Closes the palm side of an artificial hand and takes the push of held objects, up to 70 N. 100 a year.

Datum: centre of the wrist's face; x forward, y toward the thumb, z out of the back.
- Shape: 48 mm round at the wrist, 77 mm wide at the knuckles; lowest at z = −25 near x = 13 and z = −11.6 at x = 74.
- Metal frame (chassis): underside at z = −5, M2 threads at (16, −15.5), (52, −21), (57, 5). Its edge beside the thumb's boot lies at y = −3, and from x = 43 rounds toward the thumb with a radius of 8 mm. Along that edge a rib hangs down to z = −9.5 as far as x = 34, and a foot to z = −18 as far as x = 10.
- Knuckle housings: four, 14.4 mm wide, on the frame. Knuckles at (90, 17), (90, −3.5), (83, −23), (72, −40.5), turned 3, 7, 12 and 18 degrees toward the little finger; the housings' front faces, where this part ends, lie 11.5 mm behind them.
- Screw heads, 3.8 mm wide and 2 mm high, hang below the frame at (74.3, 23.1), (63.8, 13.1), (58.4, −30.5), (45.6, −37.5).
- Wrist spigot: 44.4 mm in diameter, from x = −3.5 to 0.
- Back cover: meets this part in a plane through z = 6 at x = 0, rising 6 degrees toward the fingers. On the thumb side it takes the whole wall down to the boot's room, as far as x = 46.
- Roof over the boot: a part of its own, fixed to the frame. Its flat front end, from x = 40 to 47, has its underside at z = −2.2. Further back, from x = 9 to 16.5, a window of 7.5 × 22.5 mm passes the thumb motor's lead.
- The thumb's soft boot (gaiter), 14.6 mm in radius about y = 12, z = −12, swings between the thumb side and straight out of the palm, as far forward as x = 46. Dirt that passes it must not reach the motors.

The form is a free-shaped shell with walls and posts inside, and 100 a year won't pay for a mould of that shape. PA12 printed from powder gives all of it in one piece.

The wall is 1.6 mm. Three posts, 6.4 mm across, stand against the frame's underside and pass the palm's load into metal. Each has a 1.5 mm floor under its screw head and a 4.4 mm well to the outside, so the heads lie sunk and nothing scratches a held object. Short 4.4 mm pockets clear the four heads that hang from the frame.

The shell is cut open where the thumb's boot swings. Walls 1 mm thick follow that room on the inner side and in front. The inner one rises to 0.2 mm below the frame, the front one to 0.2 mm below the roof. They are there to keep dirt away from the motors without touching metal.

Near y = −2 a front wall that only followed the boot's room would overlap the frame's rounded edge by 0.25 mm, and above that leave an opening 1.3 mm wide and 2.3 mm high. So this wall follows that edge 0.2 mm away from it, up to z = −2.4. From x = 34 forward the inner wall alone would end 0.6 mm from the frame's edge, so it has a lip 1 mm thick, 0.2 mm under the frame, out to y = −4.

Two ways in for dirt are left, both at the roof, and its designer is asked to close them. Near x = 45 the roof's flat end stands 0.5 mm from the frame's rounded edge, and should follow it 0.2 mm away as well. The roof's window is open, and the lead moves 21 mm along it as the thumb swings. It needs a sleeve of 0.3 mm rubber, 30 mm long, that stands up into the hand: its wide end is glued round the window, and its other end is tied round the lead once the plug is through. Until the roof has both, dirt can still reach the motors there.

At the wrist the cover fits round the spigot with 0.2 mm of clearance. A step 1.3 mm high and 0.5 mm deep runs along the joint with the back cover; with the 0.2 mm gap between the covers it makes a groove 1.5 mm wide.

The part in build123d (millimetres):

```python
"""Palm cover."""

import functools
import math
from bisect import bisect
from itertools import accumulate
from build123d import *

ADD, CUT, KEEP = Mode.ADD, Mode.SUBTRACT, Mode.INTERSECT
Z = Vector(0, 0, 1)
FINGERS = {
    "index": ((90, 17, 11), -3, 58, 26),
    "middle": ((90, -3.5, 14), -7, 61, 26),
    "ring": ((83, -23, 14), -12, 59, 26),
    "little": ((72, -40.5, 11), -18, 61, 16),
}
HOUSING_HALF = 7.2
HOUSING_TOP = 5.5
HOUSING_BASE = -12
HOUSING_FRONT = -11.5
HOUSING_BEVEL = 2.5
MOUNT_HOLES = ((-16, 5.3), (-26, -5.3))
SWING_AT, SWING_START, SWING_RANGE = (12, -12), 18, 80
SPIGOT_D = 44.4
SPIGOT_X = -3.5
CHASSIS_BOTTOM = -5
CHASSIS_RIB = -9.5
CHASSIS_FOOT = -18
FOOT_LENGTH = 10
PAD_REAR = -31
SPINE_Y = (-19, -3)
RIB_END = 34
PALM_SCREWS = ((16, -15.5), (52, -21), (57, 5))
COVER_WALL, COVER_GAP, SEAM_HEIGHT, SEAM_SLOPE, SEAM_GROOVE, NOTCH_R, NOTCH_END = 1.6, 0.3, 6, 6, (1.4, 0.5), 15, 46  # groove: width, depth
WELL_WALL = 1
WELL_LIP, EDGE_ROUND = -4, (43.39, 5, 8)  # y to which the inner wall's lip reaches under the chassis; centre and radius of the chassis's rounded edge
PALM = [(SPIGOT_X + 0.2, -24, 24, -24, 24, (2, 2), 0), (4, -29.5, 25.5, -24.5, 24.5, (2.3, 2.2), 3), (13, -33.5, 28.3, -25, 25, (2.5, 2.4), 5),
        (23, -37, 29, -24, 26, (2.7, 2.7), 6), (33, -40.5, 29, -18, 27, (2.8, 3.2), 6), (44, -44, 29, -13, 27, (2.9, 4.4), 6),
        (60, -48.5, 29, -11.8, 27, (3.2, 5.6), 6), (84, -49, 29, -11.5, 25, (3.4, 6), 6)]


def polar(radius, angle):
    return Vector(radius * math.cos(math.radians(angle)), radius * math.sin(math.radians(angle)))


def bearing_of(v):
    return math.degrees(math.atan2(v.Y, v.X))


def belt(*wheels):
    """The face inside a line that runs anticlockwise round circles (x, y, radius): negative for a hollow, left out for a corner."""
    wheels = [(Vector(w[0], w[1]), w[2] if len(w) > 2 else 0) for w in wheels]
    runs, edges = [], []
    for (a, ra), (b, rb) in zip(wheels, wheels[1:] + wheels[:1]):
        way = polar(1, bearing_of(b - a) - math.degrees(math.asin((rb - ra) / (b - a).length)))
        runs.append((a + way.cross(Z) * ra, b + way.cross(Z) * rb, way, rb))
    for (start, end, way, radius), following in zip(runs, runs[1:] + runs[:1]):
        edges.append(Edge.make_line(start, end))
        if radius:
            edges.append(Edge.make_tangent_arc(end, way, following[0]))
    return Face(Wire(edges))


def outline(*corners):
    """The face inside corners (x, y) or (x, y, radius)."""
    spots, wheels = [Vector(c[0], c[1]) for c in corners], []
    for k, corner in enumerate(corners):
        radius = corner[2] if len(corner) > 2 else 0
        back, on = (spots[k - 1] - spots[k]).normalized(), (spots[(k + 1) % len(spots)] - spots[k]).normalized()
        centre = spots[k] + (back + on) * (radius / abs(back.cross(on).Z)) if radius else spots[k]
        wheels.append((centre.X, centre.Y, math.copysign(radius, on.cross(back).Z)))
    return belt(*wheels)


def oblong(x0, y0, x1, y1, radius=0):
    return outline((x0, y0, radius), (x1, y0, radius), (x1, y1, radius), (x0, y1, radius))


def disc(x, y, d):
    return Face(Wire.make_circle(d / 2, Plane((x, y, 0))))


def across(face, y0, y1, mode=ADD, at=Pos()):
    """Extrudes a side view (x, z) from y0 to y1."""
    extrude(at * (Plane.XZ.offset(-y0) * face), y1 - y0, dir=Plane(at).y_dir, mode=mode)


def upright(face, z0, z1, mode=ADD, at=Pos()):
    """Extrudes a plan (x, y) from z0 to z1."""
    extrude(at * Pos(Z=z0) * face, z1 - z0, dir=Plane(at).z_dir, mode=mode)


def lengthwise(face, x0, x1, mode=ADD, at=Pos()):
    """Extrudes an end view (y, z) from x0 to x1."""
    extrude(at * (Plane.YZ.offset(x0) * face), x1 - x0, dir=Plane(at).x_dir, mode=mode)


def turned(profile, mode=ADD, at=Pos()):
    """Revolves a profile of (x, diameter) about x."""
    revolve(at * outline(*((x, d / 2) for x, d in profile)), Axis(at.position, Plane(at).x_dir), mode=mode)


def hole(at, way, d, depth, lead=0.0):
    """A round hole from a point, with a lead-in of 45 degrees."""
    mouth = [(0, d + 2 * lead), (lead, d)] if lead else [(0, d)]
    turned([(0, 0), *mouth, (depth, d), (depth, 0)], CUT, Plane(at, z_dir=way).location * Rot(Y=-90))


def oval(y0, y1, z0, z1, n, mid, turn):
    """A point (y, z) of a section; turn is 0 at y1, 90 on top and 270 below."""
    c, s = math.cos(math.radians(turn)), round(math.sin(math.radians(turn)), 12)
    power = 2 / n[s < 0]
    return (y0 + y1) / 2 + (y1 - y0) / 2 * math.copysign(abs(c) ** power, c), mid + (z1 - mid if s > 0 else z0 - mid) * abs(s) ** power


def spaced(points, count):
    """count + 1 points at even steps along a row of close points."""
    run = [0, *accumulate(math.dist(a, b) for a, b in zip(points, points[1:]))]
    spots = [(min(bisect(run, s := run[-1] * k / count), len(run) - 1) - 1, s) for k in range(count + 1)]
    return [tuple(u + (v - u) * (s - run[i]) / (run[i + 1] - run[i]) for u, v in zip(points[i], points[i + 1])) for i, s in spots], run[-1] / count


def section(x, *shape):
    """The outline across x. Its fullness is 2 for an ellipse and 6 for nearly a square."""
    edges = []
    for side in (1, -1):
        points, step = spaced([(x, *oval(*shape, side * k)) for k in range(181)], 12)
        edges.append(Edge.make_spline([Vector(p) for p in points], [Z * side * step, Z * -side * step], parameters=list(range(13)), scale=False))
    return Wire(edges)


def dome(row, depth):
    """Rows that close an end over that depth."""
    x, y0, y1, z0, z1, n, mid = row
    y = (y0 + y1) / 2
    return [(x + depth * (1 - math.sqrt(1 - f * f)), y + (y0 - y) * f, y + (y1 - y) * f, mid + (z0 - mid) * f, mid + (z1 - mid) * f, n, mid)
            for f in (0.12, 0.2, 0.3, 0.4, 0.5, 0.6, 0.7, 0.8, 0.87, 0.93, 0.97, 0.99, 1)]


def even(rows, count):
    """Rows of numbers at even steps, on curves that pass through the given ones and never overshoot them."""
    steps = [math.hypot(b[0] - a[0], max(abs(v - u) for u, v in zip(a[1:5], b[1:5]))) for a, b in zip(rows, rows[1:])]
    rates = [[(v - u) / h for u, v in zip(a, b)] for a, b, h in zip(rows, rows[1:], steps)]
    slopes = [rates[0], *([2 * p * q / (p + q) if p * q > 0 else 0 for p, q in zip(a, b)] for a, b in zip(rates, rates[1:])), rates[-1]]
    out = []
    for i in range(count):
        s, k = i * sum(steps) / (count - 1), 0
        while k < len(steps) - 1 and s > steps[k]:
            s, k = s - steps[k], k + 1
        t, h = s / steps[k], steps[k]
        out.append([(1 + 2 * t) * (1 - t) ** 2 * a + t * (1 - t) ** 2 * h * p + t * t * (3 - 2 * t) * b + t * t * (t - 1) * h * q for a, b, p, q in zip(rows[k], rows[k + 1], slopes[k], slopes[k + 1])])
    return out


def laid(rows, wall=0.0, start=0, end=0, count=20):
    """Even rows of a skin, or of the room a wall further in; start and end are the depths of domes, or 0 for open ends."""
    rows = [(*r[:5], r[5] if isinstance(r[5], tuple) else (r[5], r[5]), r[6]) for r in rows]
    if wall:
        slope = lambda k, i: (rows[min(k + 1, len(rows) - 1)][i] - rows[max(k - 1, 0)][i]) / (rows[min(k + 1, len(rows) - 1)][0] - rows[max(k - 1, 0)][0])
        rows = [(r[0], *(r[i] + wall * math.hypot(1, slope(k, i)) * (1 if i % 2 else -1) for i in range(1, 5)), *r[5:]) for k, r in enumerate(rows)]
    for way, depth in ((1, start), (-1, end)):
        first, *rest = rows[::way]
        first = (first[0] + way * (wall if depth else -0.3 * bool(wall)), *first[1:])
        rows = ((dome(first, way * (depth - wall)) if depth else [first]) + rest)[::way]
    return [(*r[:5], (r[5], r[6]), r[7]) for r in even([(*r[:5], *r[5], r[6]) for r in rows], count)]


def skin(rows, wall=0.0, start=0, end=0, count=20):
    return Solid.make_loft([section(*r) for r in laid(rows, wall, start, end, count)])


def swung(radius, angle):
    """The point (y, z) of the hand at a radius from the swing axis, so many degrees below the palm's plane."""
    return tuple(Vector(SWING_AT) + polar(radius, -angle))[:2]


KNUCKLES = {name: Pos(at) * Rot(Z=fan) for name, (at, fan, _, _) in FINGERS.items()}
SEAM = Plane(Pos(Z=SEAM_HEIGHT) * Rot(Y=-SEAM_SLOPE))


def plan(name, x, y):
    """A point of a knuckle housing in the plan of the hand."""
    return tuple((KNUCKLES[name] * Pos(x, y)).position)[:2]


def seat_height(name):
    return FINGERS[name][0][2] + HOUSING_BASE


ULNAR_FIRST = list(FINGERS)[::-1]
KNUCKLE_LINE = [plan(name, HOUSING_FRONT - 0.2, side * HOUSING_HALF) for name in ULNAR_FIRST for side in (-1, 1)]
CHASSIS_TOP = seat_height("index")


def knuckle_bound(back):
    """All that lies behind the knuckles, with the front edges of palm and back bevelled."""
    corners = [(-20, -60), (KNUCKLE_LINE[0][0] - 5, -60), *KNUCKLE_LINE, (KNUCKLE_LINE[-1][0], 40), (-20, 40)]
    levels = ((-30, 22), (CHASSIS_BOTTOM - 2, 0), (20, 0), (32, 13))
    return Solid.make_loft([(Pos(polar(-back - bevel, -10)) * Pos(Z=z) * outline(*corners)).outer_wire() for z, bevel in levels], ruled=True)


def thumb_notch(grow=0.0):
    """The room in which the gaiter swings."""
    return belt(*((*spot, NOTCH_R + grow) for spot in (SWING_AT, swung(40, SWING_START + SWING_RANGE), swung(40, SWING_START))))


WELL_EDGE, WELL_END, WELL_CEILING = SPINE_Y[1] + 0.2, NOTCH_END + WELL_WALL, CHASSIS_TOP - 0.2 - WELL_WALL


def well_walls():
    """The palm's walls beside and before the gaiter, which rise to the chassis and the roof."""
    steps = ((WELL_END, CHASSIS_BOTTOM), (RIB_END + 0.2, CHASSIS_BOTTOM), (RIB_END + 0.2, CHASSIS_RIB), (FOOT_LENGTH + 0.2, CHASSIS_RIB), (FOOT_LENGTH + 0.2, CHASSIS_FOOT), (0.3, CHASSIS_FOOT))
    with BuildPart() as walls:
        across(outline((0.3, -30), (WELL_END, -30), *((x, z - 0.2) for x, z in steps)), -10, SWING_AT[0])
        upright(oblong(NOTCH_END, WELL_EDGE, WELL_END, 40), -30, WELL_CEILING - 0.2)
        lengthwise(thumb_notch(WELL_WALL), 0, WELL_END, KEEP)
        # a lip under the chassis's edge, and above it the front wall's end, which follows the edge's rounding
        under, (x, y, radius) = CHASSIS_BOTTOM - 0.2, EDGE_ROUND
        upright(oblong(RIB_END + 0.2, WELL_LIP, WELL_END, 0), under - WELL_WALL, under)
        upright(oblong(NOTCH_END, WELL_LIP, WELL_END, 0), under, WELL_CEILING - 0.2)
        upright(oblong(NOTCH_END - 1, WELL_LIP - 1, WELL_END + 1, 0) - disc(x, y, 2 * (radius - 0.2)), under, 0, CUT)
        lengthwise(thumb_notch(), 0, NOTCH_END, CUT)
    return walls.part & palm_core()


@functools.cache
def palm_core():
    """The hand's body to the middle of its wall, which posts and inner walls reach."""
    return skin(PALM, COVER_WALL / 2) & knuckle_bound(0)


@functools.cache
def palm_shell():
    with BuildPart() as shell:
        add(skin(PALM))
        add(knuckle_bound(0), mode=KEEP)
        add(skin(PALM, COVER_WALL) & knuckle_bound(COVER_WALL + 0.3), mode=CUT)
        lengthwise(disc(0, 0, SPIGOT_D + 0.4), SPIGOT_X, 0.3, CUT)
        lengthwise(thumb_notch(), SPIGOT_X, NOTCH_END, CUT)
        # the knuckle housings and the chassis's edge stand in the front wall
        inner = [plan("index", PAD_REAR - 1, HOUSING_HALF + COVER_GAP), plan("little", -20, -HOUSING_HALF - COVER_GAP), plan("little", 10, -HOUSING_HALF - COVER_GAP), plan("index", 10, HOUSING_HALF + COVER_GAP)]
        upright(outline(*inner[:3], plan("ring", 10, 0), inner[3]), CHASSIS_BOTTOM - COVER_GAP, 14.6, CUT)
        for name in FINGERS:
            half, top = HOUSING_HALF + COVER_GAP, HOUSING_TOP + COVER_GAP
            lengthwise(outline((-half, HOUSING_BASE), (half, HOUSING_BASE), (half, top - HOUSING_BEVEL), (half - HOUSING_BEVEL, top), (HOUSING_BEVEL - half, top), (-half, top - HOUSING_BEVEL)), -20, 0, CUT, KNUCKLES[name])
    return shell.part


def posts(spots, d):
    """Upright bosses (x, y, from z, toward z) that end inside the cover's wall."""
    return [palm_core() & Solid.extrude(Pos(Z=z0) * disc(x, y, d), Z * (z1 - z0)) for x, y, z0, z1 in spots]


SCREW_FLOOR = 1.5


def back_side(grow):
    """What belongs to the back cover: all above the seam, and the wall down to the thumb's notch."""
    above = Solid.extrude(SEAM.offset(-grow) * oblong(-20, -70, 110, 50), SEAM.z_dir * 40)
    return above + Solid.extrude(Pos(Z=-4) * oblong(-10, SWING_AT[0], NOTCH_END - 0.1 + grow, 40), Z * 20)


with BuildPart() as cover:
    add(palm_shell())
    add(back_side(0.1), mode=CUT)
    width, depth = SEAM_GROOVE
    add(Solid.extrude(SEAM * oblong(4, -70, 110, 50), SEAM.z_dir * -width) - skin(PALM, depth), mode=CUT)
    lengthwise(oblong(-SPIGOT_D / 2 - 0.15, 0, SPIGOT_D / 2 + 0.15, 10), SPIGOT_X, 0.3, CUT)
    add(well_walls())
    add(posts([(*spot, CHASSIS_BOTTOM, -40) for spot in PALM_SCREWS], 6.4))
    for spot in PALM_SCREWS:
        hole((*spot, CHASSIS_BOTTOM), -Z, 2.3, 5)
        hole((*spot, CHASSIS_BOTTOM - SCREW_FLOOR), -Z, 4.4, 40)
    for name in ("index", "little"):
        for spot in MOUNT_HOLES:
            hole((*plan(name, *spot), CHASSIS_BOTTOM + 3), -Z, 4.4, 5.3)

result = cover.part
```
